We need a closure for the shoulder end of a robot's upper arm, where the cable harness enters. Take the arm's outer face as z = 0, with the joint axis as centre.

The arm has a Ø76 recess, 50 deep, and eight screw heads stand 10 high on its floor. Round the recess the face is flat out to Ø99, with four M4 threads on Ø86.

The harness is a Ø22 bundle. It comes in along the axis through a conduit fitting with an M32 × 1.5 thread, 10 long, and a 36 mm hexagon. Behind the thread it bends at a radius of 33.5 to run up inside the arm. It must stay 5 clear of the screw heads. The conduit flexes as the arm swings from −100° to +135°. Coolant splashes on it. Quantity: 200 a year.

The depth of the bend decides the shape. If the fitting sat in a flat 10 mm plate on the arm's face, the bundle's far side would lie 33.5 + 11 = 44.5 mm deep, and the screw heads begin at 40. So the cap has a neck that rises to z = 20. The bend then starts 10 mm further out and clears the heads by 5.5 mm.

The neck is Ø62 outside and Ø52 inside, so the bundle can begin its turn within it. Its top is 10 mm thick and takes the whole M32 thread.

Everything is round, so the cap is turned from 6061-T6 bar, then drilled and tapped. A 5 mm deep spigot with 0.08 mm of play centres it in the recess. The rim is Ø96 × 5, inside the flat land, and takes four M4 screws. It is bedded in sealant.

CAD program (build123d, mm):

```python
"""Shoulder cap."""

import math
from collections import namedtuple
from build123d import *

NOTCH = 5
LEAD_IN = 0.5
BEVEL = -LEAD_IN  # a negative corner size is a chamfer
PLAY = 0.04
G_EIGHTH = 9.728  # G1/8
PITCH = {3: 0.5, 4: 0.7, 5: 0.8, 6: 1, 8: 1.25, G_EIGHTH: 0.907, 10: 1.5, 12: 1.5, 32: 1.5}  # M12 and M32 are those of cable glands
TAP_DRILL = {3: 2.5, 4: 3.3, 5: 4.2, 6: 5, 8: 6.8, 10: 8.5, 12: 10.5, 32: 30.5}
CLEAR = {3: 3.4, 4: 4.5, 5: 5.5, 6: 6.6, 8: 9, 10: 11}
DRILL_POINT = 140
J2_RECESS = 76
SHOULDER_CAP, SHOULDER_CAP_SCREWS = 94, 86
SHOULDER_NECK, NECK_WALL = (62, 20), 5  # hollow, so that the harness turns clear of the J2 screws
FITTING_THREAD = 10


def level(z, x=0, y=0, up=1):
    """A plane that looks up, or down."""
    return Plane((x, y, z), x_dir=(1, 0, 0), z_dir=(0, 0, up))


def polar(radius, angle):
    return radius * math.cos(math.radians(angle)), radius * math.sin(math.radians(angle))


def circle_of(pcd, count, start=0):
    return [polar(pcd / 2, start + 360 * k / count) for k in range(count)]


def outline(points):
    """A polygon; a third number rounds that corner, or chamfers it if it is negative."""
    with BuildSketch() as shape:
        Polygon(*[p[:2] for p in points], align=None)
        for x, y, size in (p for p in points if len(p) == 3):
            corner = shape.vertices().sort_by_distance((x, y, 0))[0]
            fillet(corner, size) if size > 0 else chamfer(corner, -size)
    return shape.sketch


def turn(profile, plane=Plane.XY, mode=Mode.ADD, arc=360):
    """Revolves a profile of (radius, height) about the normal of a plane."""
    section = Plane(plane.origin, x_dir=plane.x_dir, z_dir=-plane.y_dir)
    return revolve(section * outline(profile), Axis(plane.origin, plane.z_dir), arc, mode=mode)


def raise_from(plane, sketch, amount, taper=0, both=False, mode=Mode.ADD):
    return extrude(plane * sketch, amount, dir=plane.z_dir, taper=taper, both=both, mode=mode)


Holes = namedtuple("Holes", "kind plane points d depth through")


def plain(plane, points, d, depth):
    return Holes("drilled", plane, points, d, depth, True)


def clearance(plane, points, m, depth):
    return plain(plane, points, CLEAR[m], depth)


def tapped(plane, points, m, depth, through=False):
    return Holes("tapped", plane, points, m, depth, through)


def core_drill(holes):
    """Diameter and full depth of the drill that goes before a tap or reamer."""
    if holes.kind == "tapped":
        return TAP_DRILL[holes.d], holes.depth + 3 * PITCH[holes.d]
    return round(holes.d - 0.2, 1), holes.depth + 1.5


def drill(*patterns):
    """Cuts patterns of holes into the part that is being built."""
    for holes in patterns:
        r = holes.d / 2
        profile = [(0, 0), (r + LEAD_IN, 0), (r, -LEAD_IN)] if holes.kind == "bored" else [(0, 0), (r, 0)]
        profile.append((r, -holes.depth))
        if holes.kind in ("tapped", "reamed") and not holes.through:
            d, depth = core_drill(holes)
            profile += [(d / 2, -holes.depth), (d / 2, -depth), (0, -depth - d / 2 / math.tan(math.radians(DRILL_POINT / 2)))]
        else:
            profile.append((0, -holes.depth))
        with BuildPart(mode=Mode.PRIVATE) as tool:
            turn(profile)
        add([holes.plane * Pos(*point) * tool.part for point in holes.points], mode=Mode.SUBTRACT)


def cut_notch(notch):
    """A round-bottomed slot from a rim toward the axis of a joint."""
    with BuildSketch(mode=Mode.PRIVATE) as slot:
        with PolarLocations(notch.floor + 2 * NOTCH, 1, notch.angle):
            SlotOverall(4 * NOTCH, NOTCH)
    raise_from(notch.plane, slot.sketch, -notch.depth, mode=Mode.SUBTRACT)


SHOULDER_CAP_POINTS = circle_of(SHOULDER_CAP_SCREWS, 4, 45)
CAP_RIM, NECK_RADIUS, NECK_FLOOR = 5, SHOULDER_NECK[0] / 2, SHOULDER_NECK[1] - FITTING_THREAD
SHOULDER_CAP_PROFILE = [(0, NECK_FLOOR), (NECK_RADIUS - NECK_WALL, NECK_FLOOR, 2), (NECK_RADIUS - NECK_WALL, -CAP_RIM, 3), ((J2_RECESS - 2 * PLAY) / 2, -CAP_RIM, BEVEL),
                        ((J2_RECESS - 2 * PLAY) / 2, 0), (SHOULDER_CAP / 2 + 1, 0), (SHOULDER_CAP / 2 + 1, CAP_RIM, -1), (NECK_RADIUS, CAP_RIM, 2),
                        (NECK_RADIUS, SHOULDER_NECK[1], -2), (0, SHOULDER_NECK[1])]
SHOULDER_CAP_HOLES = {"screws": clearance(level(CAP_RIM), SHOULDER_CAP_POINTS, 4, CAP_RIM), "fitting": tapped(level(SHOULDER_NECK[1]), [(0, 0)], 32, FITTING_THREAD, True)}
profile = SHOULDER_CAP_PROFILE
holes = SHOULDER_CAP_HOLES
notch = None

with BuildPart() as piece:
    turn(profile)
    drill(*holes.values())
    if notch:
        cut_notch(notch)

result = piece.part
```
